Four legs carry a press on its own welded stand inside a machine frame. Each leg needs a foot that joins it to the frame. Datum: the leg's axis on the frame's top face, in mm.

- Above: an 80 × 80 steel box tube, 5 wall, centred and welded on. Its upper end is welded shut too, so air must be able to escape.
- Below: a 100 wide frame tube running along x, with an 8 thick top wall. It has M8 threads at x −63 and +63.
- Stand and frame are separate weldments, so the threads may be 1 out of place.
- The screws go in from above, beside the leg.
- Load: 6 kN downward, if the stand rocks on two diagonal legs.
- Room: 200 along the tube, 100 across it.
- 40 a year.

A flat plate is enough, because the load goes straight down. I cut it by laser from S235, which welds readily to the leg, and drill it in a jig.

It is 160 × 90. Across the tube that leaves 5 on each side of the leg for the weld. Along the tube the screws stand 23 from the leg's side; an M8 head takes 6.5 of that, and the rest is for weld and key. The ends reach 17 past the screws.

At 12 thick, an M8 × 20 screw has 8 left, which just fills the thread in the frame's wall.

The screw holes are 10 instead of the usual 9. An M8 screw can then sit 1 off centre, which covers the error between the two weldments. A third 10 hole in the middle opens into the leg and vents it during welding. The corners have a radius of 5.

The part in build123d (millimetres):

```python
"""Sole plate."""

from build123d import *

SOLE, SOLE_PITCH = (160, 90, 12), 126
CLEAR = {3: 3.4, 4: 4.5, 5: 5.5, 6: 6.6, 8: 9, 10: 11, 12: 13.5, 36: 37}
X, Y, Z = Vector(1, 0, 0), Vector(0, 1, 0), Vector(0, 0, 1)
ADD, CUT = Mode.ADD, Mode.SUBTRACT
MIDDLE = [(0, 0)]


def about(size, middle=0):
    return middle - size / 2, middle + size / 2


def across(axis, at):
    return {"x": Plane.YZ.offset(at), "y": Plane.XZ.offset(-at), "z": Plane.XY.offset(at)}[axis]


def pull(sketch, axis, span, mode):
    extrude(sketch.sketch, amount=abs(span[1] - span[0]), dir={"x": X, "y": Y, "z": Z}[axis], mode=mode)


def pads(axis, span, u, v, places=MIDDLE, r=0, mode=ADD):
    """Rectangles u by v with corner radius r, extruded over span."""
    with BuildSketch(across(axis, min(span))) as sketch:
        with Locations(*places):
            RectangleRounded(u, v, r) if r else Rectangle(u, v)
    pull(sketch, axis, span, mode)


def bosses(axis, span, d, places=MIDDLE, bore=0, mode=ADD):
    with BuildSketch(across(axis, min(span))) as sketch:
        with Locations(*places):
            Circle(d / 2)
            if bore:
                Circle(bore / 2, mode=CUT)
    pull(sketch, axis, span, mode)


def holes(axis, span, d, places=MIDDLE):
    bosses(axis, span, d, places, mode=CUT)


with BuildPart() as sole:
    pads("z", (0, SOLE[2]), *SOLE[:2], r=5)
    holes("z", (0, SOLE[2]), CLEAR[8] + 1, [(x, 0) for x in about(SOLE_PITCH)] + MIDDLE)  # wide, since one weldment is screwed to another

result = sole.part
```
